- Air piston that turns a pinion; 10,000 a year, two in each rotary table.
- Runs in a 21 mm aluminium bore, ±14.3 mm about the middle. At one end a metal edge narrows the bore 50.25 mm from the middle; the other end is closed at 51.5.
- Pinion: module 0.8, 22 teeth, 20 degrees, 8.8 mm face, axis square to the bore and 17 mm from its centre line. The bore is open to it over the middle ±10.4 mm.
- Pressure acts on either end, never on the middle: 346 N at 1.0 MPa. The air may be damp.
- Carries two 21 × 15 × 2.24 seals and two split guide rings, 18.5 inside, 20.8 outside, 2.9 wide, which must not run into the opening.
- Carries a ring magnet, 8 × 3.2 × 3, facing away from the pinion, held by a push-on ring for a 3 mm shaft.
- A rod must hold its depth and roll during assembly, and pull it out later.

Damp air calls for stainless, and 346 N on 8.8 mm of face gives up to 780 MPa on the flanks, so I need a grade that hardens. 420 does both; only the teeth are induction hardened.

The blank is turned to 20.5 mm, and the guide rings stand 0.15 mm proud to keep steel off the bore. Length is 70 mm, which leaves just under 1 mm to the nearer end at full travel. Seal grooves sit at ±31.25 and guide rings at ±26.8, so a ring's inner edge stays about 0.5 mm short of the opening.

The rack is a 44 mm flat with 17 gaps. Its crests lie 9 mm off centre, where the round still leaves 9.8 mm of tooth width.

On the back, a flat and a 3 mm post carry the magnet in the open, since a pocket in magnetic steel would weaken its field. One end has an M4 hole for the rod and a 3 mm hole for its peg.

The model, in CadQuery:

```python
"""Rack piston. Along X, with the rack's teeth toward +Z, the magnet's post on its back and the setting holes in its +X end."""

import math
import cadquery as cq

M4_D, M4_DRILL = 4, 3.3
DRILL_POINT = 140
LEAD = 0.3  # lead-in chamfer at the end holes and the post
BORE_Y = 17  # from the pinion's axis to the bore's centre line
MODULE, TEETH, PRESSURE_ANGLE, BACKLASH = 0.8, 22, 20, 0.04
PITCH_R = MODULE * TEETH / 2
TIP_R, ROOT_R = PITCH_R + MODULE, PITCH_R - 1.25 * MODULE
PISTON_D, PISTON_L, PISTON_CHAMFER, RACK_L, RACK_GAPS = 20.5, 70, 0.6, 44, 17
RACK_LINE = BORE_Y - PITCH_R
SEAL_AT, SEAL_GROOVE_D, SEAL_GROOVE_W = 31.25, 15, 2.5  # for a 21 x 15 compact piston seal
WEAR_AT = 26.8
WEAR_GROOVE_D = 18.5
WEAR_GROOVE_W = 3.15
SETTING_THREAD, SETTING_DRILL = 6, 8  # M4 for the rod that sets a piston's depth, and draws it out for service
SETTING_KEY_D, SETTING_KEY_R, SETTING_KEY_DEPTH = 3, 5, 3  # for that rod's peg, which holds the teeth square
POST_D = 3
POST_H = 4.3
MAGNET_FLAT_L, MAGNET_FLAT_R = 18, 5.8  # the magnet stands free, since a pocket in this steel would halve its field
SIDES = (-1, 1)


def pair(x, y):
    return [(side * x, y) for side in SIDES]


def tan(angle):
    return math.tan(math.radians(angle))


pitch, crest = math.pi * MODULE, RACK_LINE + MODULE
gap = pitch / 2 + BACKLASH + 2 * MODULE * tan(PRESSURE_ANGLE)
gap_depth = TIP_R - ROOT_R

piston = cq.Workplane("YZ").cylinder(PISTON_L, PISTON_D / 2).edges("%CIRCLE").chamfer(PISTON_CHAMFER)

for at, d, w in ((SEAL_AT, SEAL_GROOVE_D, SEAL_GROOVE_W), (WEAR_AT, WEAR_GROOVE_D, WEAR_GROOVE_W)):
    grooves = (
        cq.Workplane("XY")
        .pushPoints(pair(at, PISTON_D / 2))
        .rect(w, PISTON_D - d)
        .revolve(360, (0, 0, 0), (1, 0, 0))
    )
    piston = piston.cut(grooves)

rack_flat = cq.Workplane("XY", origin=(0, 0, crest)).box(RACK_L, PISTON_D, PISTON_D, centered=(True, True, False))
gaps = (
    cq.Sketch()
    .rarray(pitch, 1, RACK_GAPS, 1)
    .trapezoid(gap, gap_depth, 90 - PRESSURE_ANGLE, angle=180)
)
rack = (
    cq.Workplane("XZ", origin=(0, 0, crest - gap_depth / 2))
    .placeSketch(gaps)
    .extrude(PISTON_D / 2, both=True)
)
piston = piston.cut(rack_flat).cut(rack)

magnet_flat = (
    cq.Workplane("XY", origin=(0, 0, -MAGNET_FLAT_R - PISTON_D))
    .box(MAGNET_FLAT_L, PISTON_D, PISTON_D, centered=(True, True, False))
)
post = (
    cq.Workplane("XY", origin=(0, 0, -MAGNET_FLAT_R))
    .circle(POST_D / 2)
    .extrude(-POST_H)
    .faces("<Z")
    .chamfer(LEAD)
)
piston = piston.cut(magnet_flat).union(post)

# A chamfered thread, with its tap drill's hole below it
end = PISTON_L / 2
point = M4_DRILL / 2 / tan(DRILL_POINT / 2)
setting_hole = (
    cq.Workplane("XY")
    .polyline([
        (end, 0),
        (end, M4_D / 2 + LEAD),
        (end - LEAD, M4_D / 2),
        (end - SETTING_THREAD, M4_D / 2),
        (end - SETTING_THREAD, M4_DRILL / 2),
        (end - SETTING_DRILL, M4_DRILL / 2),
        (end - SETTING_DRILL - point, 0),
    ])
    .close()
    .revolve(360, (0, 0, 0), (1, 0, 0))
)
piston = (
    piston.cut(setting_hole)
    .copyWorkplane(cq.Workplane("YZ", origin=(end, 0, 0)))
    .pushPoints([(0, SETTING_KEY_R)])
    .cskHole(SETTING_KEY_D, SETTING_KEY_D + 2 * LEAD, 90, SETTING_KEY_DEPTH)
)

result = piston
```
